- Takes torque from one pinion in a small servo's gear train and passes it to another on its own axis: 1.2 N m at stall.
- Datum: the shoulder of its own pinion, on the axis, z up.
- Own pinion: hardened steel. Above the shoulder its 12 teeth (module 0.4, 25°, shift +0.35) run on as a stub, turned down to 5.2 mm and 2.35 mm long.
- Driving pinion: 10 teeth, module 0.4, 20°, shift +0.45, hardened; 9.0 mm away, z −0.5 to 2.4. The ratio is 3.5.
- Neighbours: a fixed bush at z 2.45 above, a turning gear's face at z −0.4 below, and a 6.6 mm shaft collar 10.8 mm away.
- Runs greased, at up to about 300 rpm, −10 to 60 °C.
- 50,000 a year.

At stall the teeth carry 1.2/0.007 = 171 N. Over a 2.3 mm face at module 0.4, with a tooth factor of about 3.7, that is some 690 MPa at the root. Hardened 420 stainless stands it, and it also suits the hard driving pinion.

Ratio and centre distance give 35 teeth, and the pinion's shift asks for −0.45 here. The wheel comes out 14.4 mm across, which clears the shaft collar by 0.28 mm. The 2.3 mm thickness fills the room under the bush, less 0.15 mm.

Torque leaves through a broached hole with the same 12-tooth form as the stub, so it does not depend on friction. Both pieces are hard, and a press fit could crack the wheel. The hole is therefore 0.04 mm larger than the stub, and retaining compound fills the play. A cone at the lower mouth leads the stub in.

The blank is turned and broached, then hobbed and hardened.

The part in FreeCAD (millimetres):

```python
"""Third wheel."""

import math
import FreeCAD as App
import Part
from FreeCAD import Vector

OVER = App.Rotation(Vector(1, 0, 0), 180)
ROOT_FILLET = 0.25


class Gear:
    def __init__(self, module, teeth, shift, backlash=0.01, topped=0, angle=20):  # backlash: off each tooth; topped: off the outside diameter
        self.module = module
        self.teeth = teeth
        self.shift = shift
        self.backlash = backlash
        self.topped = topped
        self.angle = angle


THIRD_WHEEL = Gear(0.4, 35, -0.45, 0.045)
THIRD_PINION = Gear(0.4, 12, 0.35, topped=0.02, angle=25)
EDGE, LEAD_IN = 0.15, 0.3  # broken edges and lead-ins of small turned pieces


class Pinion:
    def __init__(self, gear, stub_d, stub_below, grip):
        self.gear = gear
        self.stub_d = stub_d
        self.stub_below = stub_below
        self.grip = grip


PINION_3 = Pinion(THIRD_PINION, 5.2, False, -0.04)  # its wheel is hard too, so it slips on, and retaining compound fills the play
THIRD_WHEEL_T = 2.3


def tip_d(gear):
    return gear.module * (gear.teeth + 2 + 2 * gear.shift) - gear.topped


def root_d(gear):
    return gear.module * (gear.teeth - 2.5 + 2 * gear.shift)


def half_tooth(gear, r, thinner):
    """Half the angle that an involute tooth spans at radius r, in degrees."""
    alpha, pitch_r = math.radians(gear.angle), gear.module * gear.teeth / 2
    beta = math.acos(min(1, pitch_r * math.cos(alpha) / r))
    thickness = gear.module * (math.pi / 2 + 2 * gear.shift * math.tan(alpha)) - gear.backlash - thinner
    return math.degrees(thickness / (2 * pitch_r) + math.tan(alpha) - alpha - math.tan(beta) + beta)


def polar(r, angle):
    return Vector(r * math.cos(math.radians(angle)), r * math.sin(math.radians(angle)), 0)


def spline(points):
    curve = Part.BSplineCurve()
    curve.interpolate(points)
    return curve.toShape()


def teeth(gear, outside=None, thinner=0):
    """Outline of an involute gear with rounded roots, and a tooth on +x."""
    root, high, pitch = (root_d(gear) - min(thinner, 0)) / 2, (outside or tip_d(gear)) / 2, 360 / gear.teeth
    low = root + ROOT_FILLET * gear.module
    flank = [(r, half_tooth(gear, r, thinner)) for r in (low + (high - low) * k / 4 for k in range(5))]
    foot, top = flank[0][1], flank[-1][1]
    edges = []
    for middle in (k * pitch for k in range(gear.teeth)):
        edges += [
            spline([polar(r, middle - half) for r, half in flank]),
            Part.Arc(polar(high, middle - top), polar(high, middle), polar(high, middle + top)).toShape(),
            spline([polar(r, middle + half) for r, half in flank[::-1]]),
            Part.Arc(polar(low, middle + foot), polar(root, middle + pitch / 2), polar(low, middle + pitch - foot)).toShape(),
        ]
    return Part.Face(Part.Wire(edges))


def stub_hole(pinion):
    """The toothed hole in a wheel that takes the stub of its pinion; a negative grip is play."""
    return teeth(pinion.gear, pinion.stub_d - pinion.grip, thinner=pinion.grip)


def stub_mouth(pinion):
    """The cone that leads a pinion's stub into its wheel, from z = 0 up."""
    return Part.makeCone(root_d(pinion.gear) / 2 + LEAD_IN, root_d(pinion.gear) / 2 - EDGE, LEAD_IN + EDGE)


gear = THIRD_WHEEL
thickness = THIRD_WHEEL_T
pinion = PINION_3

wheel = teeth(gear).extrude(Vector(0, 0, thickness))
wheel = wheel.cut(stub_hole(pinion).extrude(Vector(0, 0, thickness)))
mouth = stub_mouth(pinion)
if pinion.stub_below:
    mouth.Placement = App.Placement(Vector(0, 0, thickness), OVER)
wheel = wheel.cut(mouth)

result = wheel
Part.show(result)
```
